- Keeps a toothed belt from climbing out of the clamp that grips it from below.
- Datum: the belt's back, on its middle line; x along the belt, y across, z up, in mm. The belt is 6 wide.
- Below: a toothed clamp, x ±14, y -14 to 4, with 3.4 holes at x ±9, y -9. Beside the belt its rim stands at z -0.1.
- Above: a bracket with M3 threads over those holes. It covers only y -14 to -4, and its height will be set to suit this part.
- Over the belt itself nothing supports the part, and a plate that travels with it begins at z 3.
- The belt pulls with up to 44 N; take half of that, 22 N, as lift from its teeth.
- 100 a year.

The part must hold the belt down from one side only, in less than 3 mm of height. A flat plate of 2 mm stainless 304 does it, laser cut and tumbled.

It lies on the clamp's rim at z -0.1, so it presses the belt's back by 0.1 mm. Its top comes to z 1.9, 1.1 mm below the travelling plate. Bare stainless needs no paint, whose thickness would upset that 0.1 mm.

The plate has the clamp's outline, 28 x 18 mm, and reaches 8 mm out from under the bracket. The lift acts 4 mm from the bracket's edge: 22 N x 4 mm = 88 N·mm on a 28 x 2 mm section, about 5 MPa.

Two 3.4 mm holes let the clamp's own screws through.

The model, in CadQuery:

```python
"""Clamp back. Keeps the belt's teeth in the clamp.

Drawn where it stands in the machine: the brief's datum is at x -184, y 280, z 228, and the axes point the same way.
"""

import cadquery as cq

CLEAR = {2.5: 2.9, 3: 3.4, 4: 4.5, 5: 5.5, 6: 6.6}  # ISO 273 clearance holes


def grid(firsts, seconds):
    return [(a, b) for a in firsts for b in seconds]


SHEET = 2
BELT_Z = 218
PULLEY_R = 9.3
BELT_T = 0.7
SADDLE_Y = (276, 284)
JAW_X = (-198, -170)
JAW_Y = (266, SADDLE_Y[1])
RIB_Z = BELT_Z + PULLEY_R
JAW_Z = RIB_Z + BELT_T - 0.1
KNEE_Z = JAW_Z + SHEET
CLAMP_SCREWS = grid((-193, -175), [271])

result = (
    cq.Workplane("XY", origin=(JAW_X[0], JAW_Y[0], JAW_Z))
    .box(JAW_X[1] - JAW_X[0], JAW_Y[1] - JAW_Y[0], SHEET, centered=False)
    .faces(">Z")
    .workplane(origin=(0, 0, KNEE_Z))
    .pushPoints(CLAMP_SCREWS)
    .hole(CLEAR[3])
)
```
